A linear guide rail, 670 mm long, is screwed to the outside of the lift's moving tube. The tube's wall is only 3 mm aluminium and its inside can't be reached with a spanner, so the nine M4 screws need something to bite into.

Datum: the tube's lower end, on the inside of the wall behind the rail. The screws come through on the wall's centre line at 15 mm and then every 80 mm, up to 655. They stand 7 mm into the tube. The tube is 54 mm wide inside, 794 long and open at both ends. A nut carrier fixed inside it comes to within 9 mm of this wall. So does the ball screw's stand, which doesn't move with the tube and reaches up to 18 mm into its lower end when the lift is right down.

One screw may be pulled with 600 N when the raised camera sways. It's assembled once and stays dry. 60 a year.

Three millimetres of wall would give an M4 screw about four turns of thread. A single threaded strip behind the wall gives it 7 mm and spreads the pull along the tube, and nine loose nuts don't have to be held in place.

Thickness is decided by the nut carrier and the ball screw's stand: 8 mm covers the screws' full 7 mm and leaves 1 mm of air to both. At 600 N the thread is loaded lightly, around 14 MPa even if only half of its cylinder carries. The width is 16 mm, which leaves 6 mm of metal beside each thread.

It is sawn from 16 × 8 flat bar of aluminium 6061-T6 to the rail's length of 670 mm, then drilled and tapped through in a jig, so that all nine holes match the rail's pitch. It slides in from the tube's end, and the rail's own screws draw it against the wall. Inside the tube it needs no finish.

The part in build123d (millimetres):

```python
"""Nut strip. Takes the screws of the column's rail, inside the tube"""

from build123d import *

UP = (0, 0, 1)
RIGHT = (1, 0, 0)
CUT = Mode.SUBTRACT
COLUMN_RAIL_L = 670
STRIP_W = 16
STRIP_T = 8
RAIL_SCREW_ZS = [15 + 80 * k for k in range(9)]


def spot(point, normal=UP):
    """A place on a face: z out of the face, and y upward if the face stands."""
    across = RIGHT if abs(normal[2]) > 0.99 else Vector(UP).cross(Vector(normal))
    return Location(Plane(point, x_dir=across, z_dir=normal))


def spots(points, z=0, normal=UP):
    return [spot((x, y, z), normal) for x, y in points]


def block(x0, x1, y0, y1, z0, z1, r=0, mode=Mode.ADD):
    """A block between its faces, with upright corners of radius r."""
    with BuildSketch(Plane.XY.offset(z0)) as plan:
        with Locations(((x0 + x1) / 2, (y0 + y1) / 2)):
            RectangleRounded(x1 - x0, y1 - y0, r) if r else Rectangle(x1 - x0, y1 - y0)
    extrude(plan.sketch, z1 - z0, dir=UP, mode=mode)


def drill(places, d, depth):
    with Locations(*places):
        Cylinder(d / 2, depth, align=(Align.CENTER, Align.CENTER, Align.MAX), mode=CUT)


RAIL_SCREW_XY = [(0, z) for z in RAIL_SCREW_ZS]

with BuildPart() as strip:
    block(-STRIP_W / 2, STRIP_W / 2, 0, COLUMN_RAIL_L, -STRIP_T, 0)
    drill(spots(RAIL_SCREW_XY), 4, STRIP_T)

result = strip.part
```
